This piston keeps a pump at full flow by pushing its tilting plate with a spring and with delivery oil, which peaks at 315 bar. It holds a bronze shoe by its 11 mm ball; were oil fed through that ball, it would push the shoe's sole back over an effective 154 mm². Behind the ball's centre stands a fixed 19 mm guide with a 12 mm bore, 65 mm deep, whose end face is 31 mm away at full flow and must stop the piston at 13 mm, which is zero flow. The spring, 20 mm inside, 26 mm outside and 105 mm long when free, surrounds the guide, rests 49 mm behind its end face and must push with 230 to 350 N at lengths of 71 to 53 mm. One fitter assembles it by hand, 3,000 times a year.

The piston must push steadily, stop at zero flow and go together without a fight against its spring. It is turned in one piece from case-hardening steel, so the rod wears little in its bore.

The rod is 11.97 mm, which leaves 0.03 mm of clearance. It ends 76 mm behind the ball's centre. At zero flow it stays 2 mm short of the bore's floor, and at assembly it is already 11 mm into the guide while the spring is free. Three fine grooves spread the oil pressure round the rod, so the oil does not press it against one side. The plate still does: tilted 17.5° at full flow, it pushes the ball sideways with up to 1.2 kN. That bends the rod at the guide's mouth with about 220 MPa, which the steel bears.

The socket is blind. The rod's area is only 113 mm², so oil acting on 154 mm² under the shoe would lift it off the plate.

A 26 mm flange takes the spring 9 mm behind the ball's centre. A 19 mm spigot centres the coil and ends at 13 mm, where it meets the guide. The rim round the socket is closed over the shoe's ball.

The part in OpenSCAD (millimetres):

```openscad
// Bias piston.

$fn = 96;
eps = 0.01;

BORE_D = 14.5;
PISTON_D = BORE_D - 0.03;
OIL_D = 4;
SOCKET_D = 11.06;
SOCKET_RIM = 2.3;

// the rod is 11 in its guide while the spring is still free
BIAS_D = 12;
BIAS_L = 76;
BIAS_SEAT = 9;
BIAS_STOP = 13;
BIAS_GUIDE_D = 19;
BIAS_SPRING_D = 26;

// grooves that even out the oil pressure round the rod
BIAS_GROOVES = [46, 56, 66];
BALANCE_W = 0.6;
BALANCE_DEPTH = 0.3;

SOCKET_FLOOR = sqrt(pow(SOCKET_D / 2, 2) - pow(OIL_D / 2, 2));
BIAS_ROD_D = BIAS_D - 0.03;

// A lathe section through points [diameter, z], closed along the axis.
module solid_section(profile) {
    polygon(concat(
        [[0, profile[0][1]]],
        [for (p = profile) [p[0] / 2, p[1]]],
        [[0, profile[len(profile) - 1][1]]]
    ));
}

module outside() {
    solid_section([
        // closed over the slipper's ball
        [SOCKET_D + 0.8, -SOCKET_RIM],
        [SOCKET_D + 2, 0],
        [PISTON_D, 3],
        [PISTON_D, BIAS_SEAT - 3],
        [BIAS_SPRING_D, BIAS_SEAT - 3],
        [BIAS_SPRING_D, BIAS_SEAT],
        [BIAS_GUIDE_D, BIAS_SEAT],
        [BIAS_GUIDE_D, BIAS_STOP],
        [BIAS_ROD_D, BIAS_STOP],
        [BIAS_ROD_D, BIAS_L - 0.5],
        [BIAS_ROD_D - 1, BIAS_L]
    ]);
}

module balancing_grooves() {
    for (z = BIAS_GROOVES)
        translate([BIAS_ROD_D / 2 - BALANCE_DEPTH, z - BALANCE_W / 2])
            square([BALANCE_DEPTH + eps, BALANCE_W]);
}

// blind: outlet pressure would lift the slipper of so slim a piston off
module oil_pocket() {
    polygon([
        [-OIL_D / 2, 0],
        [OIL_D / 2, 0],
        [OIL_D / 2, SOCKET_FLOOR + 1.3],
        [0, SOCKET_FLOOR + 2],
        [-OIL_D / 2, SOCKET_FLOOR + 1.3]
    ]);
}

rotate_extrude()
    difference() {
        outside();
        balancing_grooves();
        circle(d = SOCKET_D);
        oil_pocket();
    }
```
